A furnace cabinet holds gas pipes at its left and mains electrics at its right. This part screens one from the other; it need not be gas-tight.

- The pipes carry nitrogen, argon or forming gas at up to 0.2 bar.
- Datum: the floor's top face, on the cabinet's front-to-rear centreline. The walls' inner faces are 308.5 mm to front and rear; the top is 521.5 mm up.
- Both upper edges of the cabinet are bevelled: inside, from 494 mm up at the walls to 281 mm from the centreline at the top.
- The floor has lips along both walls, 2 mm thick and 23 mm high.
- Between 70 and 450 mm up, strips on the front wall leave a gap only 15 mm wide for this part.
- A door switch's bracket seats flat on the electrics side. Its two M4 screws, driven from that side, sit 90 mm up, 32.5 and 52.5 mm behind the front wall's inner face.
- We build 60 cabinets a year, with one in each.

The job is a full-height screen that welds into the cabinet and holds a light switch bracket. A sheet of 1.5 mm DC01, laser-cut and folded twice, does this at 60 a year without tooling. It is powder-coated with the cabinet.

The top and bottom edges turn over into 20 mm flanges, which give the welds a face to lie on at floor and ceiling. Both turn toward the gas side. The sheet between them is flat, so it passes the 15 mm gap between the strips.

The sheet is 615 mm wide, and the walls are 617 mm apart. The floor's lips, 613 mm apart, would block it, so each lower corner has a notch 4 mm deep and 24 mm high, which leaves the lower edge 607 mm long. That clears the lip by 3 mm at the side and 1 mm above. The upper corners are cut back to clear the bevels.

The side edges stand 1 mm clear of each wall. At the full 617 mm they would have no clearance: a cabinet folded half a millimetre narrow would jam on the sheet or bow. The slits this leaves do no harm, as the screen need not be gas-tight.

Two 5.4 mm holes take self-clinching M4 nuts, so the bracket's screws can be driven from the electrics side alone.

The model, in build123d:

```python
"""Partition. Keeps the gas compartment from the electrics; its two flanges are welded to floor and top."""

from math import atan2, cos
from build123d import *

SHEET = 1.5  # painted steel
STOUT = 2.0  # floor, posts, brackets
CLINCH = {3: (4.2, 6.3, 1.5), 4: (5.4, 7.9, 2), 6: (8.7, 11, 4)}  # shank, body, height
CAB_W = 620
CAB_H = 525
CAB_Z = 110
CAB_TOP = CAB_Z + CAB_H
CAB_CHAMFER = 28
CAB_IN_Y = CAB_W / 2 - SHEET
FLOOR_Z = CAB_Z + STOUT
CEILING_Z = CAB_TOP - SHEET
CAB_IN_H = CEILING_Z - FLOOR_Z
PARTITION_NOTCH = (5, 24)  # from the wall and from the floor
PARTITION_PLAY = 1  # at each side edge, for a cabinet folded narrow
PARTITION_FLANGE = 20
SWITCH_REACH = 22.5
DOOR_SWITCH_Y = SWITCH_REACH - CAB_IN_Y
DOOR_SWITCH_Z = 220
ARM_SCREWS = [(10, -18), (30, -18)]


def both_sides(half, *middle):
    """Half an outline, what lies on its middle line, and the half mirrored."""
    return [*half, *middle, *[(-p[0], *p[1:]) for p in reversed(half)]]


def band(points, t, r):
    """Section of bent sheet, t thick to the left of the points; r, or a corner's third figure, is the inside radius."""
    corners = [Vector(p[0], p[1]) for p in points]
    ways = [(b - a).normalized() for a, b in zip(corners, corners[1:])]
    lefts = [Vector(-way.Y, way.X) for way in ways]
    edges, ends = [], []
    for depth in (0, t):
        here = start = corners[0] + lefts[0] * depth
        for k in range(1, len(points) - 1):
            turn = atan2(ways[k - 1].cross(ways[k]).Z, ways[k - 1].dot(ways[k]))
            inner = points[k][2] if len(points[k]) > 2 else r
            reach = inner + t if turn > 0 else -inner
            middle = (lefts[k - 1] + lefts[k]).normalized()
            centre = corners[k] + middle * (reach / cos(turn / 2))
            arc = [centre - left * (reach - depth) for left in (lefts[k - 1], middle, lefts[k])]
            edges += [Edge.make_line(here, arc[0]), Edge.make_three_point_arc(*arc)]
            here = arc[2]
        end = corners[-1] + lefts[-1] * depth
        edges.append(Edge.make_line(here, end))
        ends.append((start, end))
    face = Face(Wire(edges + [Edge.make_line(a, b) for a, b in zip(*ends)]))
    return face if face.normal_at().Z > 0 else -face


def outline(*points):
    face = Face(Wire.make_polygon(points))
    return face if face.normal_at().Z > 0 else -face


notch, lip = PARTITION_NOTCH
fold, chamfered = 3 * SHEET, CAB_CHAMFER + 1
side, foot, head = CAB_IN_Y - PARTITION_PLAY, CAB_IN_Y - notch, CAB_IN_Y - chamfered
half = [(foot, fold), (foot, lip), (side, lip), (side, CAB_IN_H - chamfered), (head, CAB_IN_H - fold)]
with BuildPart() as partition:
    extrude(Plane.YZ * outline(*both_sides(half)), SHEET)
    extrude(Plane.XZ * band([(SHEET - PARTITION_FLANGE, 0), (SHEET, 0), (SHEET, fold)], SHEET, SHEET), foot, both=True)
    extrude(Plane.XZ * band([(SHEET, CAB_IN_H - fold), (SHEET, CAB_IN_H), (SHEET - PARTITION_FLANGE, CAB_IN_H)], SHEET, SHEET), head, both=True)
    with Locations(Plane.YZ), Locations((DOOR_SWITCH_Y, DOOR_SWITCH_Z - FLOOR_Z)), Locations(ARM_SCREWS):
        Hole(CLINCH[4][0] / 2)

result = partition.part
```
